The cover closes the front of a small robot's torso, over the battery. It carries the figure's winged emblem and is the first thing that people see. Pupils take it off with a small screwdriver.

Datum: midway between the hips, x sideways, y back, z up, in mm.

- It is held on the torso's two side walls, outer faces at x = ±53 before coating, which have M2 threads at y −20.5, z 52 and 81.
- Inside: a battery wall at y −37.8, 84 wide. Two screw heads reach y −41.4 at x ±7, z 83.8.
- The arms' brackets turn from x = ±58.5 outward; screw heads must stay inside that. A hanging arm covers the threads; swung back by 90°, it leaves them open from the side.
- The turning head sweeps everything above z 93.
- The walls, and the deck fitted between them, have a powder coat of 0.06 a face.
- It bears only hands and falls.
- 300 a year.

Light loads and a visible face suit 1.2 mm aluminium 5052-H32, laser-cut and bent.

The front is a flat panel at y = −43, 77 mm wide at its creases. Its inner side clears the two screw heads by 0.4 mm. From each crease a facet runs back at 40°, past the ends of the battery wall, and a second bend of 50° turns it into a short side. Four bends thus wrap the torso, and the facets stiffen the panel. The outer creases are bent first, then the inner ones.

The sides have 0.38 mm of play over the bare walls; three coats under them and their own leave 0.14. Each has two 2.6 mm holes, wide enough for the error of several bends. With their heads, the screws end about 2 mm inside the arm brackets. No screwdriver fits in there, so each arm is first swung back by 90°: its bracket then ends at y = −13, 7.5 mm behind the screws' axes.

The top edge stays at z = 88.5 and dips to 82 at the middle, under the head. The emblem is cut through the panel, so it needs no print.

The part in CadQuery (millimetres):

```python
"""Chest cover."""

from math import cos, radians, sin, tan
import cadquery as cq

COVER = 1.2
COAT = 0.06  # powder on each face; the pieces are drawn bare
FORK_PLAY = 0.2
COVER_PLAY = FORK_PLAY + 3 * COAT
M2_COARSE = 2.6
SIDE_X = 53
SIDE_WING = 44.5
CHEST_SCREWS = [(-20.5, 52), (-20.5, 81)]
CHEST_Y, CHEST_HALF, CHEST_FACET, CHEST_SIDE_END = -43, 38.5, 40, -14
CHEST_TOP, CHEST_NECK, CHEST_RIB, CHEST_CHIN, CHEST_CHIN_HALF = 88.5, 82, 21.5, 9.5, 34
EMBLEM = [(0, 48.5), (4.6, 57), (10, 54), (19, 63.5), (10.5, 48), (5.2, 52), (2, 46), (7.5, 35.5), (0, 43)]
X, Z = cq.Vector(1, 0, 0), cq.Vector(0, 0, 1)


def symmetric(half):
    """The corners of a whole outline from those of its right half."""
    return half + [(-x, y) for x, y in reversed(half) if x]


def setback(angle, thickness):
    """From the sharp outside corner to where a bend begins."""
    return 2 * thickness * tan(radians(angle) / 2)


def bend(corner, along, angle, bottom):
    """The upright bend around a sharp outside corner, from bottom to the top of the chest, for a sheet that arrives in the direction along."""
    start = corner - along * setback(angle, COVER) + Z * bottom
    return (
        cq.Workplane(cq.Plane(origin=start, xDir=Z.cross(along), normal=along))
        .rect(COVER, CHEST_TOP - bottom, centered=False)
        .revolve(angle, (2 * COVER, 0), (2 * COVER, 1))
    )


outside = SIDE_X + COVER_PLAY + COVER
facet = cq.Vector(cos(radians(CHEST_FACET)), sin(radians(CHEST_FACET)), 0)
facet_width = (outside - CHEST_HALF) / facet.x
first, second = setback(CHEST_FACET, COVER), setback(90 - CHEST_FACET, COVER)
crease = cq.Vector(CHEST_HALF, CHEST_Y, 0)
flank = crease + facet * facet_width

facet_plate = (
    cq.Workplane(cq.Plane(origin=crease, xDir=facet, normal=facet.cross(Z)))
    .polyline([(first, CHEST_RIB), (facet_width - second, SIDE_WING), (facet_width - second, CHEST_TOP), (first, CHEST_TOP)])
    .close()
    .extrude(-COVER)
)
side_plate = (
    cq.Workplane("YZ", origin=(outside, 0, 0))
    .polyline([(flank.y + second, SIDE_WING), (CHEST_SIDE_END, SIDE_WING), (CHEST_SIDE_END, CHEST_TOP), (flank.y + second, CHEST_TOP)])
    .close()
    .pushPoints(CHEST_SCREWS)
    .circle(M2_COARSE / 2)
    .extrude(-COVER)
    .edges("|X")
    .edges(">Y")
    .fillet(2)
)
wing = (
    bend(crease, X, CHEST_FACET, CHEST_RIB)
    .union(facet_plate)
    .union(bend(flank, facet, 90 - CHEST_FACET, SIDE_WING))
    .union(side_plate)
)

front = (
    cq.Workplane("XZ", origin=(0, CHEST_Y, 0))
    .polyline(symmetric([(CHEST_CHIN_HALF, CHEST_CHIN), (CHEST_HALF - first, CHEST_RIB), (CHEST_HALF - first, CHEST_TOP), (0, CHEST_NECK)]))
    .close()
    .polyline(symmetric(EMBLEM))
    .close()
    .extrude(-COVER)
    .edges("|Y")
    .edges("<Z")
    .fillet(1)
    .edges("|Y")
    .edges(cq.selectors.NearestToPointSelector((0, CHEST_Y, CHEST_NECK)))
    .fillet(5)
)

result = front.union(wing).union(wing.mirror("YZ"))
```
